If a link sticks in the pocket of a hoist's chain wheel, it is carried round and jams. This part must peel it out, whichever way the wheel turns. Each hoist has two wheels with one each: 120 a year.

From the wheel's axis:
- Wheel 68 mm across, with a groove 4.8 mm wide down to a hub of 44 mm.
- The 4 mm chain leaves straight down on both sides, its middle 30.5 mm out; the upright links run in the groove and reach in to 23.7 mm. On one side of one wheel the chain instead leans 9 degrees inward, from 4 mm below the axis.
- Two M6 bolts pass 44 and 58 mm below the axis, through guide plates that are recessed for the part from 34 mm below the axis down: 16.4 mm wide, and 3.7 mm deep in all.
- A stuck link can press with the drive's peak, 4.3 kN.
- Steel links rub on it, with a little graphite.

The only place to reach behind a link is the groove, so the part is a thin fin that stands in it from below. At 3.6 mm it has 0.6 mm a side there, but only 0.1 mm in all between the guide plates, so both faces are ground to thickness after laser cutting. Pre-hardened 42CrMo4 resists the rubbing and needs no heat treatment that could warp it.

The head is hollowed to a 23 mm radius, 1 mm off the hub, and spreads to 21 mm either side. A chain that hangs plumb passes 2.7 mm away, and the leaning one 0.9 mm; a link that follows the wheel inward runs onto the tip. The head is symmetrical, so it works in both directions.

A stem 16 mm wide takes the two M6 bolts. In their 6.6 mm holes alone the head could swing 1.2 mm, into the leaning chain; the recess, with 0.2 mm a side, stops it at about 0.4 mm. Where head meets stem the fin is 11.4 mm deep, with 78 mm³ against bending. The drive's peak on a tip 13 mm further out gives 4,300 × 13 / 78, about 720 MPa. That is about four fifths of this steel's yield at such thickness, so a jam at full force is still to be tested.

The model, in FreeCAD:

```python
"""Chain stripper. Peels a chain out of the pockets, on either side."""

import FreeCAD as App
import Part
from FreeCAD import Vector

CLEAR = {3: 3.4, 4: 4.5, 5: 5.5, 6: 6.6, 8: 9, 10: 11, 12: 13.5, 18: 20}
CHAIN_X = 398
WHEEL_R = 30.5  # to the line of the fall
WHEEL_X, WHEEL_Z = CHAIN_X - WHEEL_R, 1928
HUB_D = 44
FIN_R = HUB_D / 2 + 1
FIN_W = 16
FIN_HEAD = [(8, -33), (19.5, -24), (21, -13)]
FIN_T = 3.6
STRIPPER_BOLTS = [(WHEEL_X, WHEEL_Z - z) for z in (44, 58)]


def drill(shape, points, t, d):
    """Drilled holes through a plate of thickness t."""
    return shape.cut([Part.makeCylinder(d / 2, t + 2, Vector(x, y, -1)) for x, y in points])


def from_shaft(points):
    return [(x - WHEEL_X, z - WHEEL_Z) for x, z in points]


STRIPPER_BORES = from_shaft(STRIPPER_BOLTS)


def chain_stripper_blank():
    r = FIN_W / 2
    end_y = STRIPPER_BORES[1][1]
    points = [(r, end_y), *FIN_HEAD, *[(-x, y) for x, y in FIN_HEAD[::-1]], (-r, end_y)]
    sides = Part.makePolygon([Vector(x, y, 0) for x, y in points])
    end = Part.Arc(Vector(-r, end_y, 0), Vector(0, end_y - r, 0), Vector(r, end_y, 0)).toShape()
    blank = Part.Face(Part.Wire(sides.Edges + [end])).extrude(Vector(0, 0, FIN_T))
    return blank.cut(Part.makeCylinder(FIN_R, FIN_T + 2, Vector(0, 0, -1)))


result = drill(chain_stripper_blank(), STRIPPER_BORES, FIN_T, CLEAR[6])
Part.show(result)
```
